A robot's laser scanner looks out through a slot round the front of its base, and this part closes the slot below and behind. Measured down from the underside of the chassis top plate, the slot runs from 32 to 59 mm; the scanner, 70 mm in diameter and 56 mm tall, hangs from that plate with its axis 55 mm behind the front face. The plate offers two M4 threads 90 mm apart, 107 mm behind the front face. Below the slot a 1.2 mm skirt covers the 260 mm front and two 45 degree facets, each 127 mm long; its top edge needs backing against about 20 N, and it has a 3.4 mm hole in each facet, 69 mm down and 18 mm from the facet's middle toward the robot's side. The scanner's lead leaves rearward 16 mm down, and two sensor leads pass 5 mm down, 111 mm either side of the middle. 200 a year.

One folded sheet can be floor, back wall and backing for the skirt. I use 1.5 mm steel, cut by laser, bent and powder coated black, since it is seen through the slot.

The floor lies 59 mm below the plate, 3 mm under the scanner. Its front edge follows the front and both facets, and a 19 mm lip turns down along each, flat against the inside of the skirt. Clinch nuts in the two outer lips take the skirt's M3 screws, so the thin edge is held and can't be pushed in.

The back wall stands 95 mm behind the front face, clear of the scanner, and is 414 mm wide. At its top a flange 120 mm wide turns rearward to the two M4 threads. A 14 mm hole passes the scanner's lead, and two notches of 16 × 8 mm in the top edge let the sensor leads through.

The part in build123d (millimetres):

```python
"""Lidar tray. Floor and back wall of the lidar's slot.

z = 0 is the ground and y = 0 the middle of the base, whose front faces -y:
the top plate's underside lies at z = 264, the front face at y = -230.
"""

import math
from build123d import *

WIDTH, LENGTH, FACET = 440, 460, 90
FRONT, FRONT_RIGHT, RIGHT, REAR_RIGHT, REAR, REAR_LEFT, LEFT, FRONT_LEFT = range(8)
SKIN, SHEET = 1.2, 1.5  # covers, brackets; every inside bend radius is one thickness
CLEAR = {3: 3.4, 4: 4.5, 5: 5.5, 6: 6.6}
CLINCH = {3: (4.2, 6.3, 1.5), 4: (5.4, 7.9, 2.0), 5: (6.4, 8.7, 2.0)}  # hole, body, height
FLOOR_T = 6
PILLAR_L = 186
Z_FLOOR = 72  # underside of the chassis floor plate, above the ground
Z_BAY = Z_FLOOR + FLOOR_T
Z_ROOF = Z_BAY + PILLAR_L
Z_SLOT = 205
SKIRT_SCREWS = [(FRONT_LEFT, -18, 195), (FRONT_RIGHT, 18, 195)]
TRAY_Y = -135
TRAY_LIP = 19
TRAY_SCREWS = [(x, TRAY_Y + 12) for x in (-45, 45)]
LIDAR_LEAD_Z, CLIFF_LEAD_X, CLIFF_NOTCH = 248, 111, (16, 8)
DOWN = (Align.CENTER, Align.CENTER, Align.MAX)


def octagon(width, length, corner):
    """Corners of a rectangle with four facets, anticlockwise from the front left."""
    x, y = width / 2, length / 2
    return [(corner - x, -y), (x - corner, -y), (x, corner - y), (x, y - corner), (x - corner, y), (corner - x, y), (-x, y - corner), (-x, corner - y)]


def plan(inset=0.0):
    return octagon(WIDTH - 2 * inset, LENGTH - 2 * inset, FACET - inset * (2 - math.sqrt(2)))


def wall(face, u=0.0, z=0.0, out=0.0):
    """A plane on the outside of one of the eight walls: x along it, y up, z outward."""
    a, b = (Vector(*plan()[k % 8]) for k in (face, face + 1))
    along = (b - a).normalized()
    outward = along.cross(Vector(0, 0, 1))
    return Plane((a + b) / 2 + along * u + outward * out + Vector(0, 0, z), along, outward)


def on_wall(spots, out=0.0):
    return [wall(*spot, out).location for spot in spots]


def folded(points, t):
    """Section of folded sheet: the metal lies to the left of the line through the points."""
    points = [Vector(*p) for p in points]
    ways = [(b - a).normalized() for a, b in zip(points, points[1:])]
    lefts = [Vector(-w.Y, w.X) for w in ways]
    mitres = [lefts[0], *((a + b) / (1 + a.dot(b)) for a, b in zip(lefts, lefts[1:])), lefts[-1]]
    other = [p + m * t for p, m in zip(points, mitres)]
    turns_left = [a.cross(b).Z > 0 for a, b in zip(ways, ways[1:])]
    with BuildSketch() as section:
        with BuildLine():
            FilletPolyline(*points, radius=[2 * t if left else t for left in turns_left])
            FilletPolyline(*other, radius=[t if left else 2 * t for left in turns_left])
            Line(points[0], other[0])
            Line(points[-1], other[-1])
        make_face()
    return section.sketch


edge = SKIN + 2 * SHEET
corners = plan(edge)
with BuildPart() as tray:
    with BuildSketch(Plane.XY.offset(Z_SLOT)):
        Polygon(corners[7], corners[0], corners[1], corners[2], (corners[2][0], TRAY_Y - SHEET), (corners[7][0], TRAY_Y - SHEET), align=None)
    extrude(amount=-SHEET)
    floor = Z_SLOT - SHEET
    back = [(TRAY_Y - 2 * SHEET, floor), (TRAY_Y + SHEET, floor), (TRAY_Y + SHEET, Z_ROOF - 2 * SHEET)]
    extrude(Plane.YZ * folded(back, SHEET), WIDTH / 2 - 13, both=True)
    hanger = [(TRAY_Y + SHEET, Z_ROOF - 3 * SHEET), (TRAY_Y + SHEET, Z_ROOF - SHEET), (TRAY_Y + 22, Z_ROOF - SHEET)]
    extrude(Plane.YZ * folded(hanger, SHEET), 60, both=True)
    for face, half in ((FRONT_LEFT, 45), (FRONT, 115), (FRONT_RIGHT, 45)):  # lips that back the skirt
        side = wall(face, 0, Z_SLOT, -SKIN)
        extrude(Plane(side.origin, side.z_dir, -side.x_dir) * folded([(0, -TRAY_LIP), (0, 0), (-3 * SHEET, 0)], SHEET), half, both=True)
    with Locations(*on_wall(SKIRT_SCREWS, -SKIN)):
        Hole(CLINCH[3][0] / 2, 2)
    with Locations(*[(x, y, Z_ROOF) for x, y in TRAY_SCREWS]):
        Hole(CLEAR[4] / 2, 2)
    with Locations(Pos(0, TRAY_Y, LIDAR_LEAD_Z) * Rot(90, 0, 0)):
        Hole(7, 2)
    with Locations(*[(s * CLIFF_LEAD_X, TRAY_Y, Z_ROOF - 2 * SHEET) for s in (-1, 1)]):
        Box(CLIFF_NOTCH[0], 4, CLIFF_NOTCH[1], align=DOWN, mode=Mode.SUBTRACT)

result = tray.part
```
